- Two of these stiffen the folded 3 mm steel frame inside a robot's head, one over each upright at x = ±70.
- Datum: floor under the robot's axis; y rearward, z up.
- The frame's inner faces, in side view: foot at z = 999; riser at y = −236 up to z = 1114; a slope from there to (−145, 1223); top underside at z = 1223, back to y = 84. The bends have an inside radius of 3 mm. The riser may be slotted.
- Below and behind lies a plastic liner, with its inside on a smooth curve through (−210, 993), (−200, 1052), (−179, 1107), (−145, 1165), (−103, 1198), (−71, 1208), (−38, 1211), (30, 1210), (84, 1206).
- Frame screws with 10.5 mm heads stand 13 mm to each side of the cheek's middle and need a straight driver.
- Load: a palm striking the stop button at y = 62 with 200 N, shared by both.
- 8,000 a year, dry.

The frame is a long arm: its foot is at y = −221, and the palm lands nearly 300 mm behind it. A folded 3 mm sheet alone would bend at its corners. A flat web on edge ties foot, riser, slope and top together, and needs only laser cutting.

- I use 6 mm S235, which welds to the frame and leaves about 5 mm beside each screw head.
- The upper edge follows the frame's inner faces. The lower edge follows the liner with 40 mm radii and stays 1.5 to 5 mm clear of it. Around y = −71 the liner bows up to z = 1208, and an edge straight from (−105, 1202) to (−38, 1214) would touch it. So the edge has a further corner at (−71, 1211), which leaves about 2 mm or more; the cheek is 12 mm deep there and bears 100 × 133 / (6 × 12² / 6) = 92 MPa.
- Two 12 mm tabs through the riser locate the cheek for welding.

The weakest place is at y = −38, where the cheek is only 9 mm deep. Half the blow acts 100 mm behind it: 100 × 100 / (6 × 9² / 6) = 123 MPa, without counting the sheet welded on top. The steel yields at 235.

The part in CadQuery (millimetres):

```python
"""Head cheek. Tabbed and welded into the head frame over each upright, it carries the crown and a palm on the stop button; its x and y are the robot's y and z."""

import math
import cadquery as cq

WALL = 3
SEAM_Z = 993
LINER_Y = 208
FACE_FOOT, FACE_TILT, FACE_LENGTH = (-274, 1089), 40, 196
CROWN_BOSS_Z = 1226
UPRIGHT = (40, 20)
UPRIGHT_Y = LINER_Y + WALL + UPRIGHT[1] / 2
FRAME_T = 3
FRAME_RISER_Y = -239
FRAME_DEPTH = 10
FRAME_Z = SEAM_Z + WALL
FRAME_BACK = 84
CHEEK_T, CHEEK_EDGE = 6, [(-204, 1053), (-183, 1110), (-148, 1169), (-105, 1202), (-71, 1211), (-38, 1214), (30, 1213), (FRAME_BACK, 1211)]
CHEEK_TAB_Z, CHEEK_TAB_W = (1020, 1085), 12


def tan(degrees):
    return math.tan(math.radians(degrees))


def outline(corners):
    """A closed wire through corners (u, v), or (u, v, radius) where they are rounded."""
    points = [cq.Vector(c[0], c[1]) for c in corners]
    wire = cq.Workplane("XY")
    for k, (corner, p) in enumerate(zip(corners, points)):
        r = corner[2] if len(corner) > 2 else 0
        a, b = (points[k - 1] - p).normalized(), (points[(k + 1) % len(points)] - p).normalized()
        half = a.getAngle(b) / 2
        start = p + a * (r / math.tan(half)) if r else p
        wire = wire.lineTo(start.x, start.y) if k else wire.moveTo(start.x, start.y)
        if r:
            middle = p + (a + b).normalized() * (r / math.sin(half) - r)
            end = p + b * (r / math.tan(half))
            wire = wire.threePointArc((middle.x, middle.y), (end.x, end.y))
    return wire.close()


def face_plane(depth=0):
    """In the middle of the face, looking out."""
    up = cq.Vector(0, math.sin(math.radians(FACE_TILT)), math.cos(math.radians(FACE_TILT)))
    normal = cq.Vector(0, -up.z, up.y)
    origin = cq.Vector(0, *FACE_FOOT) + up * (FACE_LENGTH / 2) - normal * depth
    return cq.Plane(origin=origin, xDir=(1, 0, 0), normal=normal)


seat, front, top, r = face_plane(FRAME_DEPTH + FRAME_T).origin, FRAME_RISER_Y + FRAME_T, CROWN_BOSS_Z - FRAME_T, FRAME_T + 1
foot = [(front, FRAME_Z + FRAME_T, r), (UPRIGHT[1] / 2 - UPRIGHT_Y - 1, FRAME_Z + FRAME_T)]
bends = [(seat.y + (top - seat.z) * tan(FACE_TILT), top, r), (front, seat.z + (front - seat.y) / tan(FACE_TILT), r)]
tabs = [(y, z + k * CHEEK_TAB_W / 2) for z in reversed(CHEEK_TAB_Z) for y, k in ((front, 1), (FRAME_RISER_Y, 1), (FRAME_RISER_Y, -1), (front, -1))]

result = outline([*foot, *((y, z, 40) for y, z in CHEEK_EDGE[:-1]), CHEEK_EDGE[-1], (FRAME_BACK, top), *bends, *tabs]).extrude(CHEEK_T)
```
